A robot's camera head turns on this post. Datum: the axis of the 30 mm cross tube that it clamps to from behind, level with the pan axis, which is 4 mm ahead of the tube's.

- A separate cap closes the clamp from the front: four M4 screws, 21 mm above and below the axis, 8 mm left and 22 mm right. They hold in M4 brass inserts, 5 mm across and 8 mm long, pressed into the post.
- Pan servo: ears' underside 113 mm up, body 20 x 40 mm, reaching 27 mm below them, its middle 10 mm right of the pan axis. Ear screws on 10 x 48 mm.
- Above 128 mm a bracket sweeps a 24 mm radius.
- A 12 mm hose enters from behind, 45 mm up. Its leads, with plugs up to 11 mm, must pass to the servo and up to the neck.

Head and neck weigh 0.7 kg. A branch may push 30 N, 240 mm up. Rain. 20 a year.

Pocket, duct and clamp in one piece would be many set-ups to mill, and a mould doesn't pay for 20. Printed in PA12 powder, the inside costs nothing extra.

The column grows from 30 x 48 mm at the foot to 32 x 72 mm at the top, where the servo drops into a 20.8 x 40.8 mm pocket and is screwed into 2.3 mm pilot holes. Below it the column is hollow for the leads, with a 16 mm hole behind for the hose's grommet and a 3 mm drain.

The neck's leads leave by a 12 mm duct that leans outward. It comes out 32 mm from the pan axis, so its edge is at 26, outside the bracket's sweep.

The weak place is where the column stands on the clamp, 9.5 x 42 mm. The branch bends it with 30 x 213 = 6.4 N m, about 10 MPa of the roughly 45 that printed nylon holds.

CAD program (CadQuery, mm):

```python
"""Head post."""

import cadquery as cq

BOTH = (-1, 1)
TAPPING_PILOT, TAPPING_DEPTH = 2.3, 12.5
TUBE = 30
CAGE_X = (-337, 272)
CAGE_Z = 573
POST_X, POST_Y, POST_FOOT, POST_TOP, POST_SECTIONS = -341, 143, 600, 698, ((30, 48), (32, 72))
CLAMP_R = 22
CLAMP_EAR = 27
CLAMP_SCREW = 21
CLAMP_GAP = 0.5
PAN_Y = 136
SERVO_OFFSET = 10
SERVO_LEDGE = 686
SERVO_SCREWS = [(x, SERVO_OFFSET + y) for x in (-5, 5) for y in (-24, 24)]


def block(x, y, z, radius=0):
    """A block between three pairs of faces, with rounded upright edges."""
    body = cq.Workplane("XY").box(x[1] - x[0], y[1] - y[0], z[1] - z[0])
    if radius:
        body = body.edges("|Z").fillet(radius)
    return body.translate((sum(x) / 2, sum(y) / 2, sum(z) / 2))


def clamp_half(width, ears):
    """One half of a split clamp, with ears of that height; the gap between the halves lets the screws squeeze the tube."""
    ear = cq.Workplane("YZ").rect(width, 2 * CLAMP_EAR).extrude(ears).edges("|X").fillet(3)
    screws = (
        cq.Workplane("YZ", origin=(CLAMP_GAP, 0, 0))
        .rarray(width - 18, 2 * CLAMP_SCREW, 2, 2)
        .circle(5 / 2)
        .extrude(10)
    )
    return (
        cq.Workplane("XZ")
        .circle(CLAMP_R)
        .extrude(width / 2, both=True)
        .union(ear)
        .cut(block((-40, CLAMP_GAP), (-width, width), (-40, 40)))
        .cut(cq.Workplane("XZ").circle(TUBE / 2).extrude(width, both=True))
        .cut(screws)
    )


POST_CABLE_Z, POST_GROMMET, POST_HOLLOW = 618, 16, 11
NECK_DUCT, DUCT_D, LEAD_SLOT = (cq.Vector(0, -17, 66), cq.Vector(0, -39, POST_TOP - CAGE_Z)), 12, (4.4, 5)  # it passes a plug, and ends outside the pan bracket's sweep


def make_head_post():
    """The origin lies under the column, level with the cross tube's axis, 4 mm ahead of it and 7 mm right of the pan axis; x points back, y to the right."""
    foot, top, ledge, y = POST_FOOT - CAGE_Z, POST_TOP - CAGE_Z, SERVO_LEDGE - CAGE_Z, PAN_Y - POST_Y
    tube_x = CAGE_X[0] - POST_X
    servo_y = y + SERVO_OFFSET

    lower, upper = [cq.Sketch().rect(deep, wide).vertices().fillet(3) for deep, wide in POST_SECTIONS]
    post = (
        cq.Workplane("XY", origin=(0, 0, foot + 0.5))
        .placeSketch(lower, upper.moved(cq.Location((0, 0, top - foot - 0.5))))
        .loft()
    )
    post = post.union(clamp_half(POST_SECTIONS[0][1], 16).translate((tube_x, 0, 0)))
    post = post.union(block((tube_x + CLAMP_GAP, 14), (-21, 21), (foot - 1, foot + 1)))

    post = post.cut(block((-12, 12), (servo_y - 28, servo_y + 28), (ledge, top), 2))
    post = post.cut(block((-10.4, 10.4), (servo_y - 20.4, servo_y + 20.4), (ledge - 34, ledge), 0.5))
    post = post.cut(block((-LEAD_SLOT[0] / 2, LEAD_SLOT[0] / 2), (servo_y - 20.4 - LEAD_SLOT[1], y), (ledge - 34, ledge)))  # for the servo's lead
    post = post.cut(block((-POST_HOLLOW, POST_HOLLOW), (-19, 19), (foot + 6, ledge - 30), 3))

    post = post.cut(
        cq.Workplane("XY", origin=(0, y, ledge))
        .pushPoints(SERVO_SCREWS)
        .circle(TAPPING_PILOT / 2)
        .extrude(-TAPPING_DEPTH)
    )
    # the cable leaves at the back
    post = post.cut(cq.Workplane("YZ", origin=(0, 0, POST_CABLE_Z - CAGE_Z)).circle(POST_GROMMET / 2).extrude(20))
    # duct for the neck's leads
    duct = cq.Plane(origin=NECK_DUCT[0], xDir=(1, 0, 0), normal=NECK_DUCT[1] - NECK_DUCT[0])
    post = post.cut(cq.Workplane(duct).circle(DUCT_D / 2).extrude(70))
    # drain
    post = post.cut(cq.Workplane("YZ", origin=(0, 14, foot + 7.5)).circle(3 / 2).extrude(20))
    return post


result = make_head_post()
```
